Closes the belt side of a washdown robot's forearm. Distances run back from the wrist axis and up from its level; the flat seam lies 46 mm from the arm's middle plane.

- Seam outline: an arc of 42 radius round the wrist axis; arcs of 18 at 236 back, ±26; arcs of 11.5 at 247 back, ±21.5; tangents between.
- Rear: a step at 260 back carries a 0.5 mm gasket, to be squeezed to 0.4. The arm, a 105 mm tube further back, is still 105 high there but already 113 across. Skins must meet flush.
- Fixing, from the arm's side of the seam only: M4 screws at 40 back, ±27, reaching 7 mm in, driven from the inner face of the wrist fork, which is washed too, and so set in sealant; an M4 stud, 6.5 long, at 218 back, 22 down.
- Belt drive inside: stands 11 mm proud of the seam at 133.5 back and at the wrist axis.
- IP69 jets; the seam may open 0.26 mm between fixings.
- White and smooth, nothing to hold dirt. 300 a year.

A dished, closed shell with bosses inside suits a casting. At 300 a year sand patterns cost far less than a die, and A356 pours well at a 4 mm wall. The shell stands 17 mm proud of the seam, which leaves 13 mm inside and 2 mm over the belt drive. Its sides lean in, so they carry their own draft.

The seam decides the rim. It is 6.5 mm wide, milled flat, and closes metal to metal. A groove 2.6 wide and 1.5 deep holds a 2 mm O-ring with 0.5 mm of squeeze, so about half is left where the seam opens 0.26. The groove's middle lies 3.5 mm from the edge, to keep metal outside it where the skin leans in.

Three 12 mm bosses, drawn out to the wall, have blind M4 threads 10.5 deep, so no hole breaks the skin. The rear end is milled square at 259.6 mm back, which squeezes the gasket to 0.4. The outside is painted white.

The model, in CadQuery:

```python
"""Left forearm cover. x runs forward, with the wrist axis at x = 440, z = 0; y runs out from the arm's middle plane, and z up."""

import math
import cadquery as cq

FOREARM = 440
DRAFT = math.tan(math.radians(1.1))
THIN_WALL = 4
CORD_GROOVE = (2.6, 1.5)
CORD_INSET = 2.8
COVER_RIM = 6.5
ROOT_D, HUMP_HALF, HUMP_BLEND = 105, 46, 5  # the round root runs on between the cheeks as a hump and a belly: their half width, and their blend
HUMP, BELLY = (290, 440, 18, 4), (204, 440, 16, 2.4)  # from x to x, each sinks so far into the cheeks; fullness of its section
CHEEK_START, CHEEK_END, CHEEK_FULL = 168, 204, 4.4  # where the cheeks swell out of the root; fullness of their section
CHEEK_HALF = 44
CHEEK_R = 42
CHEEK_GAP = 40
FORE_SPLIT, FORE_SIDE, COVER_START = 46, 63, 180
COVER_LEAN = 0.7  # a forearm cover's skin leans in over the O-ring's groove, which lies so much further from the edge
PITCH = {4: 0.7}

FORE_SCREWS = [(400, 27 * hand, 90 * hand) for hand in (1, -1)]
FORE_STUD = (222, -22, -90)
GASKET_GAP = 0.4


def side(y):
    """The plane at y on which side outlines (x, z) are drawn; its normal is -y."""
    return cq.Workplane("XZ", origin=(0, y, 0))


def round_outline(circles, y, inset=0):
    """An outline at y that runs anticlockwise round the circles and along their common tangents."""
    normals = []
    for (ax, az, ra), (bx, bz, rb) in zip(circles, circles[1:] + circles[:1]):
        turn = math.atan2(bz - az, bx - ax) - math.acos((ra - rb) / math.hypot(bx - ax, bz - az))
        normals.append((math.cos(turn), math.sin(turn)))

    def touch(circle, normal):
        x, z, r = circle
        return x + (r - inset) * normal[0], z + (r - inset) * normal[1]

    outline = side(y).moveTo(*touch(circles[-1], normals[-1]))
    for k, circle in enumerate(circles):
        outline = outline.lineTo(*touch(circle, normals[k - 1])).tangentArcPoint(touch(circle, normals[k]), relative=False)
    return outline.close()


def lug(x, z, way, y0, y1, d=12, draft=0, reach=40):
    """A boss along y, d wide at y0, drawn out up or down to its wall."""
    end_d = d + 2 * draft * (y1 - y0)
    return (
        cq.Workplane("XZ", origin=(x, y0, z + math.copysign(reach / 2, way)))
        .slot2D(reach + d, d, 90)
        .workplane(offset=y0 - y1)
        .slot2D(reach + end_d, end_d, 90)
        .loft(ruled=True)
    )


def band(outline, y0, y1, outer, inner):
    """What lies between two insets of a side outline."""
    return round_outline(outline, y0, outer).extrude(y0 - y1).cut(round_outline(outline, y0, inner).extrude(y0 - y1))


FORE_RIM = [(FOREARM, 0, CHEEK_R), (CHEEK_END, CHEEK_HALF - 18, 18), (193, 21.5, 11.5), (193, -21.5, 11.5), (CHEEK_END, 18 - CHEEK_HALF, 18)]
FORE_CORD = [(x, z, r - COVER_LEAN) for x, z, r in FORE_RIM]


def ease(x, start, end, height=1):
    """Rises from 0 to the height between start and end, level at both."""
    t = min(max((x - start) / (end - start), 0), 1)
    return height * t * t * (3 - 2 * t)


def fore_section(x, inset):
    """The forearm's section: the root's circle swells to the upright oval of the hump, blended with the flat oval of the cheeks."""
    seam = CHEEK_HALF - ease(x, CHEEK_END, FOREARM, CHEEK_HALF - CHEEK_R)
    height = seam / (1 - (FORE_SPLIT / FORE_SIDE) ** CHEEK_FULL) ** (1 / CHEEK_FULL)
    root, swell, points = ROOT_D / 2, ease(x, CHEEK_START, CHEEK_END), []
    for k in range(60):
        turn = math.radians(180 + 360 * k / 60)
        y, z = math.cos(turn), math.sin(turn)
        *fall, fullness = HUMP if z > 0 else BELLY
        ovals = (HUMP_HALF, root - ease(x, *fall), fullness), (FORE_SIDE, height, CHEEK_FULL)
        hump, cheek = [(abs(y / (a - inset)) ** n + abs(z / (b - inset)) ** n) ** (-1 / n) for a, b, n in ovals]
        full = max(hump, cheek) + max(HUMP_BLEND - abs(cheek - hump), 0) ** 2 / (4 * HUMP_BLEND)
        share = swell + swell * (1 - swell) * (y ** 6 - 0.3)  # sooner at the flanks, so that each cheek starts in a bow
        r = (root - inset) * (1 - share) + full * share
        points.append(cq.Vector(x + inset / 4 * (1 - ease(x, CHEEK_END, FOREARM)), r * y, r * z))
    return cq.Wire.assembleEdges([cq.Edge.makeSpline(points, periodic=True, parameters=list(range(len(points) + 1)))])


def fore_skin(inset=0):
    """The forearm with its covers, from the cheeks' start to the wrist; with an inset, the room inside."""
    root, cheeks = [
        cq.Solid.makeLoft([fore_section(start + (end - start) * k / count, inset) for k in range(count + 1)])
        for start, end, count in ((CHEEK_START, CHEEK_END, 6), (CHEEK_END, FOREARM, 18))
    ]
    skin = cq.Workplane(obj=root).union(cq.Workplane(obj=cheeks))
    upper_half = cq.Solid.makeBox(20, 200, 100, cq.Vector(FOREARM - 10, -100, 0))
    end_face = skin.faces(">X").val().intersect(upper_half).Faces()[0]
    wrist = cq.Solid.revolve(end_face, 180, cq.Vector(FOREARM, 0, 0), cq.Vector(FOREARM, 1, 0))
    return skin.union(cq.Workplane(obj=wrist))


def forearm_cover_room():
    start = COVER_START + 8.5
    bounds = (
        cq.Workplane("XY")
        .polyline([(start + 0.1 * (CHEEK_GAP - FORE_SPLIT), CHEEK_GAP), (500, CHEEK_GAP), (500, 80), (start + 0.1 * (80 - FORE_SPLIT), 80)])
        .close()
        .extrude(80, both=True)
    )
    room = fore_skin(THIN_WALL).intersect(bounds)
    room = room.cut(band(FORE_RIM, FORE_SPLIT - 3, FORE_SPLIT + THIN_WALL, -2, COVER_RIM))
    for x, z, way in (*FORE_SCREWS, FORE_STUD):
        room = room.cut(lug(x, z, way, FORE_SPLIT - 3, 80, 12, 1.5 * DRAFT))
    return room


def make_left_forearm_cover():
    width, depth = CORD_GROOVE
    bounds = cq.Workplane("XY", origin=(COVER_START + GASKET_GAP, FORE_SPLIT, 0)).box(320, 40, 160, centered=(False, False, True))
    screws = [(x, z) for x, z, _ in (*FORE_SCREWS, FORE_STUD)]
    return (
        fore_skin()
        .intersect(bounds)
        .cut(forearm_cover_room())
        .cut(band(FORE_CORD, FORE_SPLIT, FORE_SPLIT + depth, CORD_INSET - width / 2, CORD_INSET + width / 2))
        # blind M4 threads, with their core holes three pitches deeper
        .copyWorkplane(side(FORE_SPLIT))
        .pushPoints(screws)
        .hole(4, 10.5)
        .pushPoints(screws)
        .hole(4 - PITCH[4], 10.5 + 3 * PITCH[4])
    )


result = make_left_forearm_cover()
```
